- One of four upright tubes that guide a lifting suction plate in a gripper. Each holds two plain bushes in which a 25 mm rod slides.
- Datum: the underside of the gripper's lid, upward positive.
- The lid (0 to 10 mm) and a head plate (360 to 378 mm) hold the tube; both are bored to suit it.
- Bushes: 39.7 mm outside, 60 mm long, with a groove 40 mm from the lower end for a retaining screw.
- The rod's top travels between 134 and 454 mm, and must never leave the upper bush.
- The moving plate rises to −225 mm. A fixed housing begins at 496 mm.
- A cap closes the top; it enters 10 mm and stands 14 mm proud.
- Side load on the rod: 700 N, acting up to 500 mm below the tube.
- Needed: 1,200 a year.

The bushes ask for a 40 mm bore. I choose 6063-T6 tube, 48 × 4 mm, bonded into lid and head plate, so that no weld pulls it out of line.

It runs from −140 to 478 mm, 618 mm in all. At the top the rod clears the cap by 14 mm, and the cap clears the housing by 4 mm.

The bushes start at the foot and 190 mm above it. With the plate right down, the rod still stands 24 mm out of the upper one. A spread 30 mm wider would no longer keep that bush filled.

The 700 N side load becomes about 2.65 kN at the lower bush, 115 mm below the lid's middle. That bends the tube with 305 N m at the lid. The head plate steadies the tube with 1.24 kN, 289 mm above the upper bush's middle, so the bending peaks at that bush: 359 N m, or 64 MPa, which the 4 mm wall carries easily.

The same wall takes an M4 thread at each bush's groove, 40 and 230 mm from the foot. The tube is sawn, then drilled and tapped in a jig. It is bonded in bare, because paint would fill the close bores and the bond would hold only as well as the paint. It is painted in place afterwards, with its ends and threads masked.

CAD program (CadQuery, mm):

```python
"""Guide tube. Its foot stands on z = 0, which is 140 mm below the underside of the lid."""

import cadquery as cq

GUIDE_TUBE = (48, 4, 618)
GUIDE_SPREAD = 190
GUIDE_GROOVE = 40


def tube(d, wall, length):
    return cq.Workplane("XY").circle(d / 2).circle(d / 2 - wall).extrude(length)


GUIDE_TUBE_HOLES = (
    cq.Workplane("XZ", origin=(0, GUIDE_TUBE[0] / 2, 0))
    .pushPoints([(0, GUIDE_GROOVE + z) for z in (0, GUIDE_SPREAD)])
    .circle(4 / 2)
    .extrude(GUIDE_TUBE[1] + 1)
)

result = tube(*GUIDE_TUBE).cut(GUIDE_TUBE_HOLES)
```
